This part links a switch blade to the insulating bar that moves all three blades together. Each blade has two copper leaves, and each leaf needs one link on its outer face, left and right. That makes six a switch and 36,000 a year.

Put your datum on the axis of the bar, which is 20 mm in diameter and must slide in during assembly. The leaf's straight edge runs 13 mm above that axis. Its two 3.2 mm holes are 17.5 mm above the axis and 9.5 mm to either side. The blade's hinge is 35 mm to one side and 28 mm up, with a washer reaching 15 mm around it. A retaining ring on the bar sits 2.4 mm from the leaf's outer face, so the link has to fit in that space.

With dry contacts the drive puts 2,450 N into the bar. Shared by six links, that is about 410 N each, pushing or pulling. The switch lives indoors and moves rarely.

The leaf stops 13 mm short of the bar's axis, so a flat plate bridges the distance and no copper is spent on it. It is blanked from 2 mm DC01, which leaves 0.4 mm to the retaining ring.

The hole is 20.2 mm, so the 20 mm bar slides through. A 14 mm radius leaves a 3.9 mm rim around it. Under 410 N the rim sees 410/(2 × 3.9 × 2) = 26 MPa, and the pressure on the bar is 410/(20 × 2) = 10 MPa, low enough for an insulating bar.

Two rivets, 19 mm apart, keep the plate from turning on the leaf. The upper edge has a shallow notch between them. The outline is symmetrical, so the same blank turned over fits the left and right leaves, and one die makes all 36,000. Tumbling takes off the burr that would scrape the bar; zinc protects the steel.

The part in FreeCAD (millimetres):

```python
"""Ear."""

import math

import FreeCAD as App
import Part
from FreeCAD import Vector

RIVET_HOLE = 3.2
EAR_R = 14
EAR_T = 2
EAR_L = 23
EAR_RIVET = (9.5, 17.5)
EAR_NOTCH = (8, 3.5)
CROSSBAR_HOLE = 20.2


def outline(corners):
    """A face from its corners, (x, y, radius), closed by a half circle round the origin."""
    start = Vector(EAR_R, 0, 0)
    end = Vector(-EAR_R, 0, 0)
    points = [start] + [Vector(x, y, 0) for x, y, r in corners] + [end]
    edges = [Part.Arc(end, Vector(0, -EAR_R, 0), start).toShape()]
    last = start
    for i, (x, y, r) in enumerate(corners, 1):
        corner = points[i]
        u = (points[i - 1] - corner).normalize()
        v = (points[i + 1] - corner).normalize()
        half = u.getAngle(v) / 2
        a = corner + u * (r / math.tan(half))
        b = corner + v * (r / math.tan(half))
        middle = corner + (u + v).normalize() * (r / math.sin(half) - r)
        edges.append(Part.LineSegment(last, a).toShape())
        edges.append(Part.Arc(a, middle, b).toShape())
        last = b
    edges.append(Part.LineSegment(last, end).toShape())
    return Part.Face(Part.Wire(edges))


EAR_CORNERS = [(EAR_R, EAR_L, 2), (EAR_NOTCH[0], EAR_L, 4), (0, EAR_L - EAR_NOTCH[1], 6),
               (-EAR_NOTCH[0], EAR_L, 4), (-EAR_R, EAR_L, 2)]
EAR_HOLES = [(0, 0, CROSSBAR_HOLE), *[(s * EAR_RIVET[0], EAR_RIVET[1], RIVET_HOLE) for s in (-1, 1)]]

piece = outline(EAR_CORNERS).extrude(Vector(0, 0, EAR_T))
for x, y, d in EAR_HOLES:
    piece = piece.cut(Part.makeCylinder(d / 2, EAR_T + 2, Vector(x, y, -1)))

result = piece
Part.show(result)
```
